This shaft carries the turning half of a drone's outrunner motor in its two bearings, and centres the propeller.

Heights are from the underside of the lower bearing, in mm. Lower bearing 6201: 0 to 10. Spacer, 12.2 bore: 10 to 23.3. Upper bearing 6001: 23.3 to 31.3; its outer ring slides. Rotor bell, aluminium, 12 mm bore: 31.3 to 43.3, standing on the upper inner ring. The propeller's hub lies on the bell and has a reamed 16 mm bore, 10 deep.

The propeller is fastened to the bell, so torque bypasses the shaft. It does pass the rotor's lift, 210 N upward, from the bell to the lower bearing's inner ring. Speed is up to 4,400 rpm, and the bell must run true. Below the lower bearing there are 9 mm of room. Spray mist gets in. 1,600 a year.

Lift pulls the bell upward, so the shaft has a head on top of it: 210 N then bears on a shoulder and doesn't rely on the press fit. The head is 15.96 mm across and 3 mm high, and doubles as the pilot in the propeller's 16 mm bore.

Below it the shaft is 12.04 mm where it presses into the bell, with a short lead-in, and 12 mm through both bearings. These seats are turned in one chucking, on a centre, so that bell and bearings share an axis. Stainless 303 turns freely and stands the mist.

The lower end stops 0.8 mm inside the lower bearing. An M8 screw in its 12 mm thread therefore pulls a washer against the inner ring, not against the shaft. That clamps rings, spacer and bell into one stack, and carries the lift into the lower bearing.

The part in build123d (millimetres):

```python
"""Rotor shaft. Pressed into the bell; its head is the pilot of the propeller hub. Z = 0 lies 9.7 mm below the underside of the lower bearing"""

from collections import namedtuple
from functools import cache
from build123d import *

UP = (0, 0, 1)
PITCH = {3: 0.5, 4: 0.7, 5: 0.8, 6: 1, 8: 1.25}  # ISO metric coarse
CHAMFER = 0.5  # lead-in of bores and shafts
SHAFT_D, SHAFT_HEAD, SHAFT_PRESS = 12, (16, 3), 0.04
Bearing = namedtuple("Bearing", "z d width hub fit")  # hub: outside of the inner ring; fit: of its seat
FIXED = Bearing(9.7, 32, 10, 18.4, -0.02)
FLOATING = Bearing(33, 28, 8, 17.1, 0.02)
BELL_TOP = 53


def facing(at, along):
    """The place of something that goes in at a point, its -Z along a direction."""
    return Location(Plane(origin=at, z_dir=-Vector(along)))


Bore = namedtuple("Bore", "at along d depth tap ream length pitch flat", defaults=(0, 0, 0, 0, False))


def tapped(size, at, along, length, pitch=0):
    pitch = pitch or PITCH[size]
    return Bore(at, along, round(size - pitch, 1), length + 3 * pitch, tap=size, length=length, pitch=pitch)


@cache
def hole_shape(d, depth, size, length, flat):
    """What drill, tap and reamer take away together, from z = 0 downward."""
    top = [(size / 2, 0.02), (size / 2, -length), (d / 2, -length)] if length else [(d / 2, 0.02)]
    return Solid.revolve(Face(Wire.make_polygon([(r, 0, z) for r, z in [(0, 0.02), *top, (d / 2, -depth), (0, -depth - 0.3 * d * (not flat))]])), 360, Axis.Z)


def drill(holes):
    """Cuts a table of holes from the part that is being built."""
    tools = [facing(hole.at, hole.along) * hole_shape(hole.d, hole.depth, hole.tap or hole.ream, hole.length, hole.flat) for hole in holes]
    if tools:
        add(tools, mode=Mode.SUBTRACT)


def turned(outline):
    """The half section (radius, height) of a round piece, for revolve."""
    with BuildSketch(Plane.XZ) as section:
        Polygon(*outline, align=None)
    return section.sketch


HUB_LOW = FLOATING.z + FLOATING.width
SHAFT_LOW, SHAFT_TOP = FIXED.z + 0.8, BELL_TOP + SHAFT_HEAD[1]  # it ends inside the lower bearing, so that its screw clamps the stack
SHAFT_OUTSIDE = [(SHAFT_D / 2 - CHAMFER, SHAFT_LOW), (SHAFT_D / 2, SHAFT_LOW + CHAMFER), (SHAFT_D / 2, HUB_LOW), ((SHAFT_D + SHAFT_PRESS) / 2, HUB_LOW + 0.5), ((SHAFT_D + SHAFT_PRESS) / 2, BELL_TOP),
                 (SHAFT_HEAD[0] / 2 - 0.02, BELL_TOP), (SHAFT_HEAD[0] / 2 - 0.02, SHAFT_TOP - CHAMFER), (SHAFT_HEAD[0] / 2 - 0.02 - CHAMFER, SHAFT_TOP)]
SHAFT_END = tapped(8, (0, 0, SHAFT_LOW), UP, 12)

with BuildPart() as shaft:
    revolve(turned([(0, SHAFT_LOW), *SHAFT_OUTSIDE, (0, SHAFT_TOP)]), Axis.Z)
    drill([SHAFT_END])

result = shaft.part
```
